- Side plate of a C-shaped press frame; two plates, 110 apart, close the force between them. Four a year.
- Datum: press axis; u along it, h up.
- Force: 29.6 kN per frame, pushing the cylinder plate towards +u and the anvil housing towards -u.
- Blocks between the plates are 116 wide: housing u -305 to -180, h -235 to 50; ram guide 137 to 232, same heights; cylinder plate 372 to 412, h ±70; nest -55 to 35, from h -315; risers 60 wide at -115, 80 and 250, tops at -255.
- M10 threads (u, h): (-285 and 205, each at -220, -185, -150), (-205, -210), (-250, 0), (392, -54, 0, 54), (-32, -287), (12, -287), (-10, -215); risers at -287; 30 mm tie bars at -335 and 432, also -287.
- The guide must not creep under a hard stop.
- Axle space: clear above h -160 from u -70 to 120.
- Parts that reach into the plates' plane: nest and its rest cylinder, above h -171 from u -58 to 38; wedge case, above h -35 from u -180 to -88; stroke sensor's plate, h ±22 from u 148 to 360.
- Housing, nest, guide and cylinder plate are lowered in between the standing plates. The guide comes down 32 off its place towards -u, then slides to +u.

The force runs 175 mm above the throat's floor, so bending sets the plate. I use 20 mm S235 with 158 mm of depth under the throat. Half the load, 14.8 kN, acts about 260 mm from the middle of the weakest section, through the nest's upper screw hole. That gives about 67 MPa.

The blocks are 6 mm wider than the gap, so each plate gets pockets 3 deep. Their shoulders carry the force and the M10 screws only clamp. At the cylinder plate the shoulder sees 14.8 kN / 400 mm² = 37 MPa. Bearing corners are relieved, so square blocks seat fully. The housing may still not: the plate's edge at u -180 is flush with the housing's front, so the wedge case has no gap to it. If that laser-cut edge stands proud, the case meets it before the housing reaches its shoulder. The edge must go back 2 mm, to u -182.

The outline is laser-cut. All pockets are milled from one side in one set-up, with four 6.6 mm holes to hold the plate down. Two 16 mm dowel holes are reamed together with the guide at assembly, to take a hard stop. Edges are broken 0.5 because hands work here.

The part in build123d (millimetres):

```python
"""Cheek A, a side plate of the press frame. x is u and y is h, from the brief's datum; z = 0 is the middle of its thickness.
The pockets are in the -z face, and the screws go in from +z."""

from build123d import *

EDGE_BREAK = 0.5  # on the flat plates at which hands work
BEAM_TOP = 620
TABLE_T = 25
TABLE_TOP = BEAM_TOP + TABLE_T
AXIS_Z = 1045
EYE_U = -10
SUB_T = 20
SUB_TOP = TABLE_TOP + SUB_T - AXIS_Z
CHEEK_T = 20
LEDGE = 3
CHEEK_LOW, LOW_ROW, BLOCK_LOW, BLOCK_TOP, BLOCK_ROWS = -333, -287, -235, 50, (-220, -185, -150)
RISER_U = (-115, 80, 250)
RISER_L = 60
RISER_H = 125
TIE_U, TIE_D = (-335, 432), 30
HOUSING_U, GUIDE_U, BACK_PLATE_U, BACK_PLATE_H = (-305, -180), (137, 232), (372, 412), 70
NEST_T, NEST_LOW = 90, -315
CHEEK_OUTLINE = [(-390, CHEEK_LOW, 85), (460, CHEEK_LOW, 10), (460, BACK_PLATE_H, 20), (362, BACK_PLATE_H, 10), (362, -100, 20), (135, -100, 10), (135, -175, 12), (-85, -175, 15),
                 (-105, -120, 12), (HOUSING_U[1], -120, 15), (HOUSING_U[1], 45, 10), (-315, 45, 8), (-330, -122, 25), (-390, -150, 55)]
HOUSING_SCREWS = [(-285, h) for h in BLOCK_ROWS] + [(-205, -210), (-250, 0)]
GUIDE_SCREWS, GUIDE_DOWELS = [(205, h) for h in BLOCK_ROWS], [(170, -215), (170, -122)]
BACK_PLATE_SCREWS = [(sum(BACK_PLATE_U) / 2, h) for h in (-54, 0, 54)]
NEST_SCREWS = [(EYE_U + u, LOW_ROW) for u in (-22, 22)] + [(EYE_U, -215)]
FRAME_SCREWS = [(u, LOW_ROW) for u in RISER_U + TIE_U]
CHEEK_SCREWS = HOUSING_SCREWS + GUIDE_SCREWS + BACK_PLATE_SCREWS + NEST_SCREWS + FRAME_SCREWS
POCKET_R, POCKET_PLAY, POCKET_ROOM, RUN_OUT, RAM_UNIT_SHIFT = 5, 0.2, 10, 25, 32
CHEEK_HOLD_DOWN = [(-215, -290), (-125, -195), (310, -140), (340, -290)]  # holes for the screws that hold the plate on the milling machine's table
GUIDE_DOWEL_D = 16
DOWEL_GRIP = 0.01
GUIDE_DOWEL_HOLE = GUIDE_DOWEL_D - DOWEL_GRIP
CLEARANCE = {4: 4.5, 5: 5.5, 6: 6.6, 8: 9, 10: 11, 12: 13.5}
COUNTERBORE = {6: (11, 6.5), 8: (14, 9), 10: (18, 11), 12: (20, 13)}
Z = Vector(0, 0, 1)
RISING = (Align.CENTER, Align.CENTER, Align.MIN)
CUT = Mode.SUBTRACT
HOLES = []  # the hole table, filled as the plate is built: what is drilled, counterbored or reamed in it


def level(points, z):
    return [(x, y, z) for x, y in points]


def seat(origin, z_dir=Z, x_dir=None):
    return Plane(origin=origin, x_dir=x_dir, z_dir=z_dir).location


def about(width, middle=0):
    return middle - width / 2, middle + width / 2


def studs(points, way, d, length, mode=Mode.ADD):
    """Round bosses that rise from the points along way."""
    with Locations(*[seat(p, way) for p in points]):
        Cylinder(d / 2, length, align=RISING, mode=mode)


def pierced(points, way, d, depth):
    """Plain holes that sink from the points, in a face that looks along way."""
    studs(points, -Vector(way), d, depth, CUT)


def note(kind, points, way, d, depth, **more):
    HOLES.extend(dict(kind=kind, at=Vector(p), way=Vector(way), d=d, depth=depth, **more) for p in points)


def drilled(points, way, d, depth, through=True):
    pierced(points, way, d, depth)
    note("drill", points, way, d, depth, through=through)


def spot_faced(points, way, d, depth):
    pierced(points, way, d, depth)
    note("counterbore", points, way, d, depth, through=False)


def counterbored(points, way, size, depth):
    drilled(points, way, CLEARANCE[size], depth)
    spot_faced(points, way, *COUNTERBORE[size])


def reamed(points, way, d, depth, through=False):
    pierced(points, way, d, depth)
    note("ream", points, way, d, depth, through=through)


def face_outlines(part):
    """The outer edges of the lowest and the highest face."""
    faces = part.faces().filter_by(Axis.Z).sort_by(Axis.Z)
    return faces[0].outer_wire().edges() + faces[-1].outer_wire().edges()


def break_edges(plate, size):
    """Chamfers a plate's outline on both faces; size 0 leaves it as the laser cuts it."""
    if size:
        chamfer(face_outlines(plate), size)


def outline(corners, plane=Plane.XY):
    """A closed sketch through (x, y) or (x, y, corner radius)."""
    with BuildSketch(plane) as sketch:
        with BuildLine():
            Polyline(*[c[:2] for c in corners], close=True)
        make_face()
        for corner in corners:
            if len(corner) > 2 and corner[2]:
                fillet(sketch.vertices().sort_by_distance((*corner[:2], 0))[0], corner[2])
    return sketch.sketch


def card(width, height, radius, at=(0, 0), plane=Plane.XY):
    with BuildSketch(plane) as sketch:
        with Locations(at):
            RectangleRounded(width, height, radius)
    return sketch.sketch


def cheek_pockets():
    """Each pocket's ends in u and in h, and the corners that are relieved for a block's edge. All are open at one end."""
    below, riser_top = CHEEK_LOW - RUN_OUT, SUB_TOP + RISER_H
    plate, nest, middle = (BACK_PLATE_U[0] - POCKET_PLAY, BACK_PLATE_U[1]), about(NEST_T + POCKET_PLAY, EYE_U), about(RISER_L + POCKET_PLAY, RISER_U[1])
    return {
        "anvil housing": ((HOUSING_U[0], HOUSING_U[1] + POCKET_ROOM), (BLOCK_LOW, BLOCK_TOP + RUN_OUT), [(HOUSING_U[0], BLOCK_LOW)]),
        "nest": (nest, (NEST_LOW, BLOCK_ROWS[2]), [(u, NEST_LOW) for u in nest]),
        "ram guide": ((GUIDE_U[0] - RAM_UNIT_SHIFT - POCKET_ROOM, GUIDE_U[1] + POCKET_ROOM), (BLOCK_LOW, -3 * RUN_OUT), []),
        "cylinder plate": (plate, (-BACK_PLATE_H, BACK_PLATE_H + RUN_OUT), [(u, -BACK_PLATE_H) for u in plate]),
        "inner riser": (about(RISER_L + 2 * POCKET_ROOM, RISER_U[0]), (below, riser_top), []),
        "middle riser": (middle, (below, riser_top), [(u, riser_top) for u in middle]),
        "outer riser": (about(RISER_L + 2 * POCKET_ROOM, RISER_U[2]), (below, riser_top), []),
    }


edge = EDGE_BREAK
face = 1
edge = edge

outside, inside, pockets = face * CHEEK_T / 2, -face * CHEEK_T / 2, cheek_pockets().values()
with BuildPart() as plate:
    extrude(outline(CHEEK_OUTLINE), CHEEK_T / 2, both=True)
    break_edges(plate, edge)
    for us, hs, _ in pockets:
        extrude(card(us[1] - us[0], hs[1] - hs[0], POCKET_R, (sum(us) / 2, sum(hs) / 2), Plane.XY.offset(inside)), LEDGE, both=True, mode=CUT)
    spot_faced(level([at for *_, corners in pockets for at in corners], inside), -Z * face, 2 * POCKET_R + 2, LEDGE)
    spot_faced([(u, LOW_ROW, inside) for u in TIE_U], -Z * face, TIE_D + 2, LEDGE)
    counterbored(level(CHEEK_SCREWS, outside), Z * face, 10, CHEEK_T)
    drilled(level(CHEEK_HOLD_DOWN, outside), Z * face, CLEARANCE[6], CHEEK_T)
    reamed(level(GUIDE_DOWELS, outside), Z * face, GUIDE_DOWEL_HOLE, CHEEK_T - LEDGE, through=True)

result = plate.part
```
